Shoes and trolley wheels will find this one. It's the white panel low on the left side of a delivery robot, between the sensor slit at z = 169 and the floor, and it should leave about 30 mm free underneath.

From the robot's centre on the floor, x to its left and y rearward:
- three snap studs at z = 140, y = −140, 0 and 140, ending at x = 253 in 2.9 × 7 mm thread-forming screws; each lets go at 25 N
- an M4 nut behind a face at x = 241, at y = −182, z = 86
- two steel tongues, 30 mm wide, at y = ±80, with outer faces at x = 264, reaching down to z = 42
- a pillar, 60 mm wide, crossing the upper edge at y = −73, between x = 236 and 256
- the front bumper's end, which slides 8 mm rearward inside the cover at x = 239

The overall limit is x = 300. Wet cleaning; 2,000 a year.

A kick lands near the floor, about 100 mm below the studs, and would lever them out at 25 N each. So the inner face of the skirt lies at x = 264, flat against the two steel tongues, and they take the blow.

The cover is white ABS, injection moulded and coloured through, so scuffs don't show a second colour. A 3 mm wall puts the outside at x = 267. The edges round over toward the seam, and the lower edge is at z = 30.

Three bosses meet the stud collars at x = 253. They are 5.8 mm across at the end, with four gussets each: slim enough not to mark the face, and stiff when the depot pulls the cover off. One screw in a round well near the front holds the corner that the studs don't reach. The upper rim is relieved over 66 mm for the pillar. The lower rear corner is cut away in a slope.

The part in build123d (millimetres):

```python
"""Left lower cover."""

import math
from functools import cache
from build123d import *

X = Vector(1, 0, 0)
Z = Vector(0, 0, 1)
SIDES = (1, -1)
WALL = 3  # moulded covers
DRAFT = 1
CLEAR = {2: 2.4, 3: 3.4, 4: 4.5, 5: 5.5, 6: 6.6, 8: 9}  # clearance holes
SLIM_BOSS_D, SLIM_PILOT_D, SLIM_DRAFT = 5.8, 2.5, 0.5  # for 2.9 thread-forming screws behind a face that shows: the root wall is 1.8, 0.6 of the skin
RIB_T = 1.3  # at its edge; 1.8 at most at its root
BASE_X, BASE_Y, BASE_R = 265, 263.5, 68
CROWN_ANGLE, CROWN_R = 4, 1500
SLIT_LOW = 169
SEAM_X = 241
SIDE_X = 267
LOWER_RIM = [(-231, SLIT_LOW, 14), (-231, 76, 24), (-186, 30, 16), (136, 30, 20), (192, 118, 90), (204, SLIT_LOW, 8)]
LOWER_STUDS = [(-140, 140), (0, 140), (140, 140)]
SIDE_SCREW = (-182, 86)
SIDE_WELL_D, SIDE_WELL_WALL = 9, 1.8
STUD_COLLAR = 18
UPRIGHT_X = 236
UPRIGHT_T = 20
UPRIGHT_W = 60
UPRIGHT_LEAN = 8
UPRIGHT_Y = -81
UPRIGHT_FOOT = 112
SHIM_T = 1
FRAME_X = UPRIGHT_X - SHIM_T
BOSS_X = FRAME_X + STUD_COLLAR  # the ends of the white covers' bosses


def tan(degrees):
    return math.tan(math.radians(degrees))


def across(x):
    """The plane at x, drawn in y and z."""
    return Plane.YZ.offset(x)


def level(z):
    return Plane.XY.offset(z)


def oblong(w, h, r, u=0, v=0):
    return [(u + a * w / 2, v + b * h / 2, r) for a, b in ((-1, -1), (1, -1), (1, 1), (-1, 1))]


def wedges(corners):
    """For each corner: its point, the ways to its neighbours, half its angle, its radius."""
    points = [Vector(u, v) for u, v, _ in corners]
    for k, p in enumerate(points):
        a, b = (points[k - 1] - p).normalized(), (points[(k + 1) % len(points)] - p).normalized()
        yield p, a, b, math.acos(a.dot(b)) / 2, corners[k][2]


def outline(corners, plane=Plane.XY):
    """A closed wire of lines and arcs through corners (u, v, radius)."""
    turns = [(p + a * r / math.tan(h), p + (a + b).normalized() * (r / math.sin(h) - r), p + b * r / math.tan(h), r) for p, a, b, h, r in wedges(corners)]
    edges = []
    for (start, middle, end, r), following in zip(turns, turns[1:] + turns[:1]):
        edges += [Edge.make_three_point_arc(start, middle, end)] if r else []
        edges.append(Edge.make_line(end, following[0]))
    return plane.from_local_coords(Wire(edges))


def inset(corners, by):
    """The same outline, moved inward."""
    hand = math.copysign(1, sum(a[0] * b[1] - a[1] * b[0] for a, b in zip(corners, corners[1:] + corners[:1])))
    moved = []
    for p, a, b, half, r in wedges(corners):
        step = by * hand * math.copysign(1, b.cross(a).Z)
        q = p + (a + b).normalized() * step / math.sin(half)
        moved.append((q.X, q.Y, max(r - step, 1) if r else 0))
    return moved


def prism(corners, plane, length):
    return Solid.extrude(Face(outline(corners, plane)), plane.z_dir * length)


def tapered(corners, plane, length, angle=DRAFT):
    """A prism that narrows away from its plane."""
    return Solid.make_loft([outline(corners, plane), outline(inset(corners, abs(length) * tan(angle)), plane.offset(length))], ruled=True)


def blend(rim, crown, foot, top, rows):
    """A body from the outline rim on the plane foot to the outline crown on the plane top; a row says how far it has risen and closed in."""
    wires = []
    for rise, close in rows:
        plane = Plane(foot.origin + (top.origin - foot.origin) * rise, foot.x_dir, foot.z_dir + (top.z_dir - foot.z_dir) * rise)
        upright = foot.z_dir.dot(top.z_dir) / plane.z_dir.dot(top.z_dir)  # a section that leans less is as much lower
        corners = [[p + (q - p) * close for p, q in zip(a, b)] for a, b in zip(rim, crown)]
        wires.append(outline([(u, v * upright, r) for u, v, r in corners], plane))
    return Solid.make_loft(wires)


def pillow(rim, crown, foot, top, start=20):
    """A blend that rounds over like a quarter ellipse."""
    first, last = math.radians(start), math.radians(85)
    turns = [first + (last - first) * k / 5 for k in range(6)]
    return blend(rim, crown, foot, top, [((math.sin(turn) - math.sin(first)) / (math.sin(last) - math.sin(first)),
                                          (math.cos(first) - math.cos(turn)) / (math.cos(first) - math.cos(last))) for turn in turns])


def rod(at, way, d, length, draft=0):
    """A round boss, pin or hole from a point; with draft it narrows on its way."""
    plane = Plane(Vector(at), z_dir=Vector(way))
    return Solid.make_cone(d / 2, d / 2 - length * tan(draft), length, plane) if draft else Solid.make_cylinder(d / 2, length, plane)


def slim_boss(at, way, gussets):
    """A boss from its end into the wall; those that carry a stud have four gussets."""
    plane = Plane(Vector(at), Z, way)
    blades = [Solid.make_loft([outline(oblong(*size[::turn], 0), plane.offset(depth)) for size, depth in (((4.4, RIB_T), 1), ((17, RIB_T + 0.3), 14))], ruled=True) for turn in SIDES]
    return [rod(at, way, SLIM_BOSS_D, 14, -SLIM_DRAFT)] + blades * gussets


def moulding(skin, room):
    """A moulded piece: its outer body less the room that the core leaves."""
    with BuildPart() as piece:
        add(skin)
        add(room, mode=Mode.SUBTRACT)
    return piece.part


def upright_y(z):
    """The middle of an upright at a height."""
    return UPRIGHT_Y + (z - UPRIGHT_FOOT) * tan(UPRIGHT_LEAN)


def plan(by=0, front=0, rear=0, narrow=0):
    """The base from above: a rounded square with a crowned front and back."""
    corner = BASE_Y - BASE_X * tan(CROWN_ANGLE)
    return inset([(-BASE_X, front - corner, BASE_R), (0, front - BASE_Y, CROWN_R), (BASE_X, front - corner, BASE_R),
                  (BASE_X - narrow, corner - rear, BASE_R), (0, BASE_Y - rear, CROWN_R), (narrow - BASE_X, corner - rear, BASE_R)], by)


def upright_notch(z):
    """Where an upright passes a cover's rim at the slit"""
    return tapered(oblong(UPRIGHT_W + 6, 20, 1, upright_y(z), z), across(SEAM_X - 0.5), UPRIGHT_X + UPRIGHT_T + 1 - SEAM_X, 3)


def side_well(at):
    """The well of a screw in view in a side cover: its body, and its bore with the screw's hole."""
    floor = Vector(SEAM_X, *at)
    return rod(floor, X, SIDE_WELL_D + 2 * SIDE_WELL_WALL - 2 * WALL * tan(2), 30, -2), [rod(floor + X * WALL, X, SIDE_WELL_D, 30, -2), rod(floor, X, CLEAR[5], WALL)]


def lower_cover_form():
    well, bore = side_well(SIDE_SCREW)
    with BuildPart() as skin:
        add(pillow(LOWER_RIM, inset(LOWER_RIM, 5), across(SEAM_X), across(SIDE_X)))
        add(prism(plan(-2.5), level(0), 200), mode=Mode.INTERSECT)
        add(bore, mode=Mode.SUBTRACT)
    with BuildPart() as room:
        add(pillow(inset(LOWER_RIM, WALL), inset(LOWER_RIM, 7), across(SEAM_X - 0.5), across(SIDE_X - WALL)))
        add(prism(plan(WALL - 2.5), level(0), 200), mode=Mode.INTERSECT)
        add(upright_notch(SLIT_LOW))
        add([well] + [solid for at in LOWER_STUDS for solid in slim_boss((BOSS_X, *at), X, True)], mode=Mode.SUBTRACT)
        add([rod((BOSS_X, *at), X, SLIM_PILOT_D, SIDE_X - WALL - BOSS_X, SLIM_DRAFT) for at in LOWER_STUDS])
    return skin.part, room.part


@cache
def make_left_lower_cover():
    return moulding(*lower_cover_form())


result = make_left_lower_cover()
```
